Two rollers support the lower run of a rubber track on a robot's swinging leg, and this part holds their axles to the leg beam. From the leg's pivot, x toward the tip and y up, the axles sit at (190, −64.8) and (289, −58.1), each held by an M8 screw, and the beam offers four M6 clearance holes at x 195 and 270, y −25 and 15. Only 13 mm lies between the beam's flat inner face and the edge of the track, and the beam's lower edge passes close above the axle centres. A stair edge can push either roller up with 1.1 kN, acting 28.5 mm off the part's face. Build 80 a year for muddy outdoor use.

The 13 mm gap calls for a flat plate: 9.53 mm of 6061, laser-cut, then countersunk and tapped. It leaves 3.5 mm to the track.

The axle screws are countersunk on the beam's side. The beam's edge overlaps their heads, so anything proud would keep the plate off its seat. The four M6 holes are threaded in the plate, so those screws go in from the open side of the beam.

Each axle has a boss of 22 mm radius, and tangents join the bosses to the screw area. The roller's push acts 33 mm from the plate's middle and bends it with 37 N m. The web between the outer edge and the window is about 53 mm wide there, which gives some 46 MPa. That leaves room for a 45 × 65 mm window between the screw pairs to save mass.

The model, in build123d:

```python
"""Roller bracket A."""

from math import acos, asin, atan2, cos, degrees, dist, pi, radians, sin
from build123d import *

PLATE = 9.53
TRACK_PITCH, CARCASS = 25, 8
PULLEY_TEETH, TIP_TEETH = 30, 22
PULLEY_R, TIP_R = (teeth * TRACK_PITCH / 2 / pi for teeth in (PULLEY_TEETH, TIP_TEETH))
LEG = 474
LEG_ROLLER_D, LEG_ROLLERS_AT = 76, (190, 289)
WAY = {sign + axis: Vector(*[(k == i) * (1 if sign == "+" else -1) for k in range(3)]) for i, axis in enumerate("xyz") for sign in "+-"}
CLEAR = {3: 3.4, 4: 4.5, 5: 5.5, 6: 6.6, 8: 9, 10: 11, 12: 13.5}
DOWN = (Align.CENTER, Align.CENTER, Align.MAX)


def polar(r, angle, centre=(0, 0)):
    return centre[0] + r * cos(radians(angle)), centre[1] + r * sin(radians(angle))


def spots(face, level, points):
    """Places on a face such as "+z", their z pointing out of it. Points give the other two coordinates in the order x, y, z."""
    k = "xyz".index(face[1])
    return [Location(Plane((*p[:k], level, *p[k:]), z_dir=WAY[face])) for p in points]


def across(axis, level):
    """The sketch plane square to an axis, with the coordinates of spots()."""
    return {"x": Plane.YZ.offset(level), "y": Plane.XZ.offset(-level), "z": Plane.XY.offset(level)}[axis]


def rounded(points, radius=0):
    """A polygon whose corners (x, y) or (x, y, radius) are rounded."""
    turn = sum(p[0] * q[1] - q[0] * p[1] for p, q in zip(points, [*points[1:], points[0]]))
    points = list(points) if turn > 0 else list(points)[::-1]
    with BuildSketch(mode=Mode.PRIVATE) as sketch:
        Polygon(*[p[:2] for p in points], align=None)
        for p in points:
            if r := p[2] if len(p) > 2 else radius:
                fillet(sketch.vertices().sort_by_distance((*p[:2], 0))[0], r)
    return sketch.sketch


def oblong(x0, x1, y0, y1, radius=0):
    return rounded([(x0, y0), (x1, y0), (x1, y1), (x0, y1)], radius)


def tangent_angle(a, b):
    """The direction, from their centres, in which the outer tangent touches circles a and b (x, y, r); r is negative on the tangent's other side."""
    return degrees(atan2(b[1] - a[1], b[0] - a[0]) - acos((a[2] - b[2]) / dist(a[:2], b[:2])))


def band(circles, offset=0):
    """The face inside a cord that runs anticlockwise round circles (x, y, r); a negative r presses on it from outside, and r = 0 is a corner."""
    angles = [tangent_angle(a, b) for a, b in zip(circles, [*circles[1:], circles[0]])]
    edges = []
    for k, (x, y, r) in enumerate(circles):
        wrap = (angles[k] - angles[k - 1]) % 360 - 360 * (r < 0)
        arc = [polar(r + offset, angles[k - 1] + wrap * t, (x, y)) for t in (0, 0.5, 1)]
        if abs(r + offset) > 0 and 0.01 < abs(wrap) < 359.99:
            edges.append(Edge.make_three_point_arc(*arc))
        after = circles[(k + 1) % len(circles)]
        edges.append(Edge.make_line(arc[2], polar(after[2] + offset, angles[k], after[:2])))
    return Face(Wire(edges))


def pad(sketch, axis, start, end, mode=Mode.ADD):
    """Extrudes a sketch along an axis from start to end."""
    extrude(across(axis, start) * sketch, amount=abs(end - start), dir=WAY[("+" if end > start else "-") + axis], mode=mode)


def pocket(sketch, axis, start, end):
    pad(sketch, axis, start, end, Mode.SUBTRACT)


def holes(face, level, points, d, depth):
    """Plain holes; one at a metric thread's diameter is tapped."""
    with Locations(*spots(face, level, points)):
        Cylinder(d / 2, depth, align=DOWN, mode=Mode.SUBTRACT)


def sunk(face, level, points, d, depth, mouth):
    with Locations(*spots(face, level, points)):
        add(Solid.revolve((Plane.XZ * rounded([(0, 0), (mouth / 2, 0), (d / 2, (d - mouth) / 2), (d / 2, -depth), (0, -depth)])).face(), 360, Axis.Z), mode=Mode.SUBTRACT)


def countersunk(face, level, points, size, depth):
    sunk(face, level, points, CLEAR[size], depth, 2.24 * size)


RUNNING = CARCASS / 2
LEG_SLOPE = asin((PULLEY_R - TIP_R) / LEG)
LEG_ROLLERS = [(s, -(PULLEY_R - s * sin(LEG_SLOPE) - RUNNING - LEG_ROLLER_D / 2) / cos(LEG_SLOPE)) for s in LEG_ROLLERS_AT]
BRACKET_SCREWS = [(s, t) for s in (195, 270) for t in (-25, 15)]
hand = 1

with BuildPart() as part:
    pad(band([(*LEG_ROLLERS[0], 22), (*LEG_ROLLERS[1], 22), (305, -5, 14), (275, 22, 14), (190, 22, 14), (158, -5, 14)]), "z", -PLATE / 2, PLATE / 2)
    countersunk("+z", PLATE / 2, LEG_ROLLERS, 8, PLATE)
    holes("+z", PLATE / 2, BRACKET_SCREWS, 6, PLATE)
    pocket(oblong(210, 255, -50, 15, 12), "z", -PLATE / 2, PLATE / 2)
    if hand < 0:
        mirror(about=Plane.XZ, mode=Mode.REPLACE)

result = part.part
```
